- One side of the cover over a robot's outer link. Its mirror image joins it at the link's mid-plane.
- Datum: elbow axis, on the link plate's underside; the tool axis is at x = 275.
- Plate: edge 8 high, 85 from the line between the axes and round both ends. Inside it a lip, 79.5 from that line, rises to z = 14.
- Fixing blocks are glued inside, at x = 62, 122 and 245 and at the nose.
- To be covered: a lift shaft up to z = 256 at the tool axis, and a cable loop up to z = 297 over the elbow.
- Conduit: a bush through a flat at x = −80.5, centre z = 249, hole 40.5. Two M4 screws at y = ±8, z = 212 hold the flat to a mast.
- Room: below z = 16, no more than 86 from the line between the axes, as an end stop passes.
- Dusty hall; no load from the conduit.
- 20 a year.

A tall, rounded cover at 20 a year suits vacuum forming, on a simple tool. Drawn upward in one piece it would be 327 mm deep and 170 wide, and the sheet would thin badly. Split along the crest, each half is only 85 mm deep.

ABS, 3 mm thick, forms easily, and its seam can be welded, filled and painted over. The roof is cambered with a radius of 300 mm, so that the half leaves its tool.

The roof is 335 mm high over the elbow, for the cable loop, and falls by 63 mm to the tool axis, where it still clears the shaft. The inside stands 2.5 mm off the plate's lip, which takes up the forming tolerance. The rim ends 0.3 mm above the plate's edge, so the blocks carry the hood and not the rim.

The tail has a flat for the conduit's bush. The hole is cut after welding, as the seam runs through it. A sloping ledge runs along the side.

CAD program (CadQuery, mm):

```python
"""Hood."""

import math
import cadquery as cq

CLEAR = {3: 3.4, 4: 4.5, 5: 5.5, 6: 6.6, 8: 9}


def polar(radius, angle, centre=(0, 0)):
    return centre[0] + radius * math.cos(math.radians(angle)), centre[1] + radius * math.sin(math.radians(angle))


def both_sides(half):
    """An outline that is symmetric about x, from its corners on the +y side."""
    return [*half, *((x, -y) for x, y in half[::-1])]


L2 = 275
SOCKET_HOLE = 40.5
HOOD_R = 85
HOOD_WALL = 3
PLATE_EDGE = 8
RIM_GAP = 0.3
HOOD_TOP, HOOD_FALL, HOOD_WAIST = 335, 63, 110  # the roof is highest over the elbow and falls by so much to the tool's axis
LEDGE_X, LEDGE_Z, LEDGE_SLOPE, LEDGE_W, LEDGE_H = 70, 269, 14, 6, 9
SHOULDER, CROWN, NOSE_LEAN = 44, 2, 5
CAMBER_R = 300  # across the roof, so that each half leaves its forming tool
ENTRY_Z, PAD_Z, PAD_X, PAD_RAMP = 249, (202, 276), -80.5, 30  # the flat for the conduit's socket
MAST_TOP = 220
MAST_SCREW_Y = 8
TAIL_SCREW_Z = MAST_TOP - 8
TAIL_SCREWS = [(MAST_SCREW_Y, TAIL_SCREW_Z), (-MAST_SCREW_Y, TAIL_SCREW_Z)]  # across and up


def hood_column(x, y, nx, ny, foot):
    """One line of the hood's skin, from a point of its plan with the outward way nx, ny: up the wall, over the ledge and the shoulder, to the crest."""
    roof = lambda at, across: HOOD_TOP - HOOD_FALL * (at / L2) ** 2 - across ** 2 / (2 * CAMBER_R)
    ease = lambda t: min(max(t, 0), 1) ** 2 * (3 - 2 * min(max(t, 0), 1))
    inset = lambda d: (x - nx * d, y - ny * d)
    nose = max(nx, 0) ** 2
    ledge, lean = LEDGE_W * ease((x - LEDGE_X + 20) / 80) * (1 - 0.75 * nose), NOSE_LEAN * nose
    crease = LEDGE_Z - math.tan(math.radians(LEDGE_SLOPE)) * (x - LEDGE_X + math.hypot(x - LEDGE_X, 16)) / 2
    wall = [(x, y, foot + (HOOD_WAIST - foot) * k / 3) for k in range(3)]
    wall += [(*inset(lean * t * t), HOOD_WAIST + (crease - HOOD_WAIST) * t) for t in (0, 0.35, 0.68)]
    step = [(*inset(lean * (1 + h / 45) + ledge * ease(h / LEDGE_H + 0.5) + 0.2 * nose * max(h, 0)), crease + h) for h in (-15, -8, -4.5, -2.2, 0, 2.2, 4.5, LEDGE_H)]
    shoulder = []
    for a in map(math.radians, (9, 19, 30, 42, 54, 66, 78, 90)):
        px, py = inset(1.2 * lean + ledge + SHOULDER * (1 - math.cos(a) ** 0.85) + nose * (2 + 2 * math.sin(a)))
        shoulder.append((px, py, crease + LEDGE_H + (roof(px, min(abs(py), HOOD_R - SHOULDER - LEDGE_W)) - CROWN - crease - LEDGE_H) * math.sin(a)))
    along = lambda share: L2 / 2 + (px - L2 / 2) * share
    top = [(along(sx), py * sy, roof(along(sx), py * sy) - CROWN * sx ** 12) for sx, sy in ((0.95, 0.8), (0.87, 0.62), (0.72, 0.5), (0.5, 0.4), (0.28, 0.32), (0.14, 0.25))]
    crest = (along(0.08), py * 0.18, roof(L2 / 2, 0) - HOOD_FALL / L2 * (along(0.08) - L2 / 2))
    return [cq.Vector(*p) for p in (*wall, *step, *shoulder, *top, crest)]


def hood_body(wall, foot):
    """The solid inside the hood's skin, or inside its wall, from the height foot up."""
    nose = [(L2 + HOOD_R * math.cos(a), HOOD_R * math.sin(a), math.cos(a), math.sin(a)) for a in map(math.radians, range(0, 90, 12))]
    side = nose + [(L2 * (13.5 - k) / 14, HOOD_R, 0, 1) for k in range(14)] + [(L2 - x, y, -nx, ny) for x, y, nx, ny in nose[::-1]]
    plan = side + [(x, -y, nx, -ny) for x, y, nx, ny in side[-2:0:-1]]
    rings = list(zip(*[hood_column(*point, foot) for point in plan]))
    sections = []
    for j, ring in enumerate(rings):
        reach = 2 if 8 <= j <= 12 else 1  # the inside passes the ledge more gently
        below, above = rings[max(j - reach, 0)], rings[min(j + reach, len(rings) - 1)]
        outward = [(ring[(i + 1) % len(ring)] - ring[i - 1]).cross(above[i] - below[i]) if above is not ring else cq.Vector(HOOD_FALL, 0, L2) for i in range(len(ring))]
        points = [p - n.normalized() * wall for p, n in zip(ring, outward)]
        spline = cq.Edge.makeSpline(points, periodic=True, parameters=list(range(len(ring) + 1)))
        sections.append(cq.Wire.assembleEdges([spline]))
    return cq.Workplane(obj=cq.Solid.makeLoft(sections))


def pad_cut(wall):
    """What the flat for the conduit's socket takes off the hood's tail."""
    corner = (PAD_X + wall, (PAD_Z[1] - PAD_Z[0]) / 2 + wall * math.tan(math.radians(PAD_RAMP / 2)))
    return (
        cq.Workplane("XZ", origin=(0, 0, sum(PAD_Z) / 2))
        .polyline(both_sides([corner, polar(24, 90 + PAD_RAMP, corner)]))
        .close()
        .extrude(HOOD_R, both=True)
    )


def hood_skin(wall, foot):
    return hood_body(wall, foot).cut(pad_cut(wall))


def hood_shell():
    hood = hood_skin(0, PLATE_EDGE + RIM_GAP).cut(hood_skin(HOOD_WALL, PLATE_EDGE - 2))
    for d, points in ((SOCKET_HOLE, [(0, ENTRY_Z)]), (CLEAR[4], TAIL_SCREWS)):
        hood = hood.cut(cq.Workplane("YZ", origin=(PAD_X, 0, 0)).pushPoints(points).circle(d / 2).extrude(10, both=True))
    return hood


half = cq.Workplane("XZ").rect(1000, 1000).extrude(2 * HOOD_R)  # the -y side

result = hood_shell().intersect(half)
```
